- Keeps a reel of welding wire on its hub. The operator takes it off and refits it at every reel change.
- Datum: outer side face of the reel, distances away from the reel along the axis, which lies level.
- Hub: plastic, 50 mm across, ending at 11 mm. It has a radial hole of 5.5 mm at 5.5 mm, right through its 8 mm wall.
- Reel: bore 50.5 to 53 mm, 15.7 kg when full.
- The carrier swings about an upright axis some 320 mm from the reel at up to 240°/s. That pushes the reel outward with 15.7 × 4.19² × 0.32 = 88 N.
- A clear lid closes the space at 15.8 mm.
- Dusty hall, gloved hands.
- 1,500 a year.

The collar must bear on the reel beyond its bore, which may be 53 mm. At 72 mm outside it overlaps by about 8 mm even where a loose reel hangs off centre. The 50.2 mm bore slides over the hub by hand, and chamfered edges help it start.

One M5 screw locks it. Its end enters the hub's radial hole, so the collar is held by shape and doesn't depend on friction against soft plastic. 88 N across a 5 mm screw is next to nothing. One screw also means one thing to undo at a reel change.

The ring's wall is 10.9 mm, which gives the thread more than twice its diameter in length. That is why I choose 6061-T6 aluminium: a thread used so often would wear out in plastic. At 11 mm wide the collar ends level with the hub, 4.8 mm under the lid, and puts the screw over the hole.

It is turned and parted off from bar, drilled and tapped, then tumbled for the hands that use it.

The model, in CadQuery:

```python
"""Spool collar. The reel's outer side face, from which the brief measures, lies at z = 120; z runs away from the reel."""

import cadquery as cq

LEAD = 0.5  # lead-in chamfer of seats and spigots

SPOOL_W = 103
HUB_D = 50
HUB_Z = 12
SPOOL_AT = HUB_Z + 5

collar = (
    cq.Workplane("XY", origin=(0, 0, SPOOL_AT + SPOOL_W))
    .circle(72 / 2)
    .circle((HUB_D + 0.2) / 2)
    .extrude(11)
    .faces("|Z")
    .edges()
    .chamfer(LEAD)
)

# M5 collar screw, through the +X wall only
collar_screw = (
    cq.Workplane("YZ", origin=(0, 0, SPOOL_AT + SPOOL_W + 5.5))
    .circle(5 / 2)
    .extrude(72 / 2 + 1)
)

result = collar.cut(collar_screw)
```
